We need the bar that carries a sprue gripper on a take-out robot. The robot's tool frame grips its last 80 mm. A clamp 20 mm wide holds the gripper anywhere along the rest and needs at least 300 mm of travel.

Frame and clamp both fit a 30 mm square outline with a dovetail on every face: 22 mm across the edges, 4 mm high, 45 degree flanks. The clamp squeezes the two edges of one dovetail with 1.5 kN each. A plug-in cap closes the free end. Its two pegs need round seats of 4.5 mm, at least 6 mm deep, at (7.4, 7.4) and (-7.4, -7.4) mm from the bar's axis.

The worst load is 50 N at the free end, where the bar may give 1 mm. It should weigh no more than 450 g. The air is warm and carries mould-release mist. We build 1,500 a year.

The section is the same all along and has undercuts on four sides, so it is extruded in 6063, sawn to 450 mm and anodised. The frame takes 80 mm and the clamp's width 20, which leaves 350 mm of travel.

A solid bar would weigh 772 mm² × 450 mm × 2.7 g/cm³ = 940 g. The hollow one has about 311 mm² and weighs 380 g. Its walls are 1.6 mm, but 2.2 mm under the dovetail faces, where the clamp squeezes, and 1.3 mm between the hollow and the two ports for the cap. With a second moment of about 30,000 mm⁴, 50 N at 370 mm bends it by 0.4 mm.

The cap's seats lie in two ports that run the whole length, so the die makes them and only the last 8 mm is reamed from 4.2 to 4.5 mm. At 4.2 mm the ports can also be tapped M5. Outer corners have a 0.5 mm radius, and a shallow groove marks the centre of each face.

The part in FreeCAD (millimetres):

```python
"""Profile."""

import math

import FreeCAD as App
import Part
from FreeCAD import Vector

PROFILE = 30
PROFILE_L = 450
RAIL_W, RAIL_H, RAIL_R = 22, 4, 0.5
PROFILE_WALL, RAIL_WALL, HOLLOW_R = 1.6, 2.2, 0.3  # the faces that a clamp squeezes have the thicker wall
LINE_W, LINE_DEPTH = 0.9, 0.3  # centre line on each face
PORT_AT, PORT_D, PORT_WALL = 7.4, 4.2, 1.3  # two screw ports at the core size of M5
SEAT_D, SEAT_L, SEAT_LEAD = 4.5, 8, 0.4  # reamed for the cap's pegs
PORTS = [(PORT_AT, PORT_AT), (-PORT_AT, -PORT_AT)]


def rail_outline(inset=0):
    """The profile's outline, or that of its hollow."""
    top, core, flank = PROFILE / 2 - (RAIL_WALL if inset else 0), PROFILE / 2 - RAIL_H - inset, (PROFILE - RAIL_W) / 2 + inset * 2**0.5
    quarter = [(core, core), (core - flank, core), (top - flank, top)]
    quarter += [] if inset else [(LINE_W / 2, top), (0, top - LINE_DEPTH), (-LINE_W / 2, top)]
    quarter += [(flank - top, top), (flank - core, core)]
    return [Vector(u * x - v * y, u * y + v * x, 0) for x, y in [(1, 0), (0, 1), (-1, 0), (0, -1)] for u, v in quarter]


def extrude_outline(points):
    """A closed outline in XY, extruded over the profile's length."""
    return Part.Face(Part.makePolygon(points + points[:1])).extrude(Vector(0, 0, PROFILE_L))


def long_edges(shape):
    """The edges that run along the profile."""
    return [e for e in shape.Edges if e.Length > PROFILE_L - 1]


def is_rail_corner(edge):
    """True for all corners but those of the centre lines."""
    x, y = abs(edge.CenterOfMass.x), abs(edge.CenterOfMass.y)
    return max(x, y) < PROFILE / 2 - 1 or min(x, y) > LINE_W


profile = extrude_outline(rail_outline())
profile = profile.makeFillet(RAIL_R, [e for e in long_edges(profile) if is_rail_corner(e)])

hollow = extrude_outline(rail_outline(PROFILE_WALL))
for x, y in PORTS:
    boss = Part.makeCylinder(PORT_D / 2 + PORT_WALL, PROFILE_L, Vector(x, y, 0))
    # the cylinder's seam points outwards, clear of the hollow
    boss.rotate(Vector(x, y, 0), Vector(0, 0, 1), math.degrees(math.atan2(y, x)))
    hollow = hollow.cut(boss)
hollow = hollow.makeFillet(HOLLOW_R, long_edges(hollow))
profile = profile.cut(hollow)

for x, y in PORTS:
    at = Vector(x, y, 0)
    lead_r = SEAT_D / 2 + SEAT_LEAD
    profile = profile.cut(Part.makeCylinder(PORT_D / 2, PROFILE_L, at))
    profile = profile.cut(Part.makeCylinder(SEAT_D / 2, SEAT_L, at))
    profile = profile.cut(Part.makeCone(lead_r, 0, lead_r, at))

# the profile runs from the origin along -Y
result = profile.rotated(Vector(0, 0, 0), Vector(1, 0, 0), 90)
Part.show(result)
```
